- Job: hold the left lift motor of a desktop 3D printer, and the foot of its guide rod, to the frame.
- Datum: centre of the motor's mounting face; x toward the machine's middle, y back, z up.
- Motor: hangs below z = 0; 42.3 mm square, four M3 threads on a 31 mm square, pilot 22 x 2 mm. Its 8 mm lead screw turns upward through the datum.
- Guide rod: 8 mm, vertical, at x = -17, y = 0; its end stands on the motor's face.
- Frame upright: 30 x 30 mm with 8.2 mm slots for M5 slot nuts, centred on x = 0, front face at y = 30. It stands on a base member, 30 mm wide, whose top is at z = -32.5.
- Room: the bed passes at x = 38, the print head's hot end comes to x = 27, a box begins at y = 60, and the gantry comes down to z = 10.
- Load: 80 N along the screw, either way. The motor gets warm.
- 100 a year.

The screw's thrust acts 30 mm in front of the upright, so this is a short shelf with a deep back. I print it in ABS, which tolerates a warm motor, with the plate flat on the printer's bed so that the beads run along the plate's bending stress.

The plate is 53 mm wide and 7.5 mm thick. At its root, 22 mm from the screw, 80 N gives 80 x 22 / (53 x 7.5² / 6) = 3.5 MPa. Ribs beside the motor stiffen the corner. In the back wall the bending pulls across the layers: the middle of the wall is 26 mm from the screw, and below the ribs the wall narrows to 30 mm, where it alone gets at most 80 x 26 / (30 x 8² / 6) = 6.5 MPa. Printed ABS holds 10 MPa or more that way.

The back wall is 8 mm thick and reaches down to z = -32.5, so it stands on the base member and downward thrust doesn't depend on friction. A 4 mm wing lies on the upright's inner face and takes two M5 screws. A 7.6 mm tongue in the front slot keeps the bracket square.

The rod's hole is reamed to 7.97 mm right through, so the rod rests on the motor and not on plastic. The four motor screws are sunk, with 6 mm left under their heads.

CAD program (CadQuery, mm):

```python
"""Z bracket left."""

import cadquery as cq

PROFILE = 30
SLOT_W = 8.2
HALF = PROFILE / 2
M3_CLEAR = 3.4
M5_CLEAR = 5.5
M3_SINK = 6.2
LEAD_IN = 0.5
ROD_D = 8
TIGHT = 0.03
ROD_SOCKET = ROD_D - TIGHT
MOTOR_S = 42.3
MOTOR_PITCH = 31
MOTOR_SEAT = 22.4
MOTOR_HOLES = [(a * MOTOR_PITCH / 2, b * MOTOR_PITCH / 2) for a in (-1, 1) for b in (-1, 1)]
FOOT_H = 14
PAD_T = 6
PORTAL_Y = 45
BASE_LOW = FOOT_H + PAD_T
BASE_TOP = BASE_LOW + PROFILE
PORTAL_FRONT, PORTAL_BACK = PORTAL_Y - HALF, PORTAL_Y + HALF
WALL_T = 8
TONGUE_W, TONGUE_H = SLOT_W - 0.6, 1.5  # locates a printed piece in a slot
Z_MOTOR_Z = 82.5
Z_PLATE_T = 7.5
Z_ROD_OFF = 17
Z_BRACKET_SCREWS, WING_T, Z_GRIP = (-9, -24.5), 4, 6  # below the motor's face


def make_z_bracket_right():
    """From the middle of the motor's face."""
    inner, outer, front, wall, clear = -25, 28, -22.5, PORTAL_FRONT - WALL_T, MOTOR_S / 2 + 0.5
    low = BASE_TOP - Z_MOTOR_Z
    height = Z_PLATE_T - low

    plate = (
        cq.Workplane("XY")
        .polyline([(inner, PORTAL_FRONT), (inner, front + 6), (inner + 6, front), (outer - 6, front), (outer, front + 6), (outer, PORTAL_FRONT)])
        .close()
        .extrude(Z_PLATE_T)
    )
    back = (
        cq.Workplane("XZ", origin=(0, PORTAL_FRONT, 0))
        .polyline([(inner, 0), (inner, -11), (-HALF, -24), (-HALF, low), (HALF, low), (HALF, -25), (outer, -10), (outer, 0)])
        .close()
        .extrude(WALL_T)
    )
    # wing on the upright's inner face
    wing = cq.Workplane("XY", origin=(-HALF - WING_T, wall, low)).box(WING_T, PORTAL_BACK - 3 - wall, height, centered=False)
    # stiffens the wing
    stiffener = (
        cq.Workplane("XY")
        .polyline([(inner, PORTAL_FRONT), (-HALF, PORTAL_FRONT), (-HALF, PORTAL_BACK - 3), (inner + 3, PORTAL_BACK - 3), (inner, PORTAL_BACK - 6)])
        .close()
        .extrude(Z_PLATE_T)
    )
    # tongue in the upright's front slot
    tongue = cq.Workplane("XY", origin=(-TONGUE_W / 2, PORTAL_FRONT, low)).box(TONGUE_W, TONGUE_H, height, centered=False)
    bracket = plate.union(back).union(wing).union(stiffener).union(tongue)

    for start, end in ((inner, -clear), (clear, outer)):  # ribs
        rib = (
            cq.Workplane("YZ", origin=(start, 0, 0))
            .polyline([(front + 8, 0), (front + 8, -2), (wall, -10), (wall, 0)])
            .close()
            .extrude(end - start)
        )
        bracket = bracket.union(rib)

    motor_face = cq.Workplane("YX")
    top = cq.Workplane("XY", origin=(0, 0, Z_PLATE_T))
    wing_face = cq.Workplane("YZ", origin=(-HALF, 0, 0))
    return (
        bracket
        .copyWorkplane(motor_face)
        .pushPoints([(0, 0)])
        .cskHole(MOTOR_SEAT, MOTOR_SEAT + 2 * LEAD_IN, 90)
        .copyWorkplane(top)
        .pushPoints([(Z_ROD_OFF, 0)])
        .cskHole(ROD_SOCKET, ROD_SOCKET + 2 * LEAD_IN, 90)  # reamed; the rod stands on the motor
        .copyWorkplane(top)
        .pushPoints(MOTOR_HOLES)
        .cboreHole(M3_CLEAR, M3_SINK, Z_PLATE_T - Z_GRIP)
        .copyWorkplane(wing_face)
        .pushPoints([(PORTAL_Y, z) for z in Z_BRACKET_SCREWS])
        .hole(M5_CLEAR, WING_T)
    )


part = make_z_bracket_right()

result = part.mirror("YZ")
```
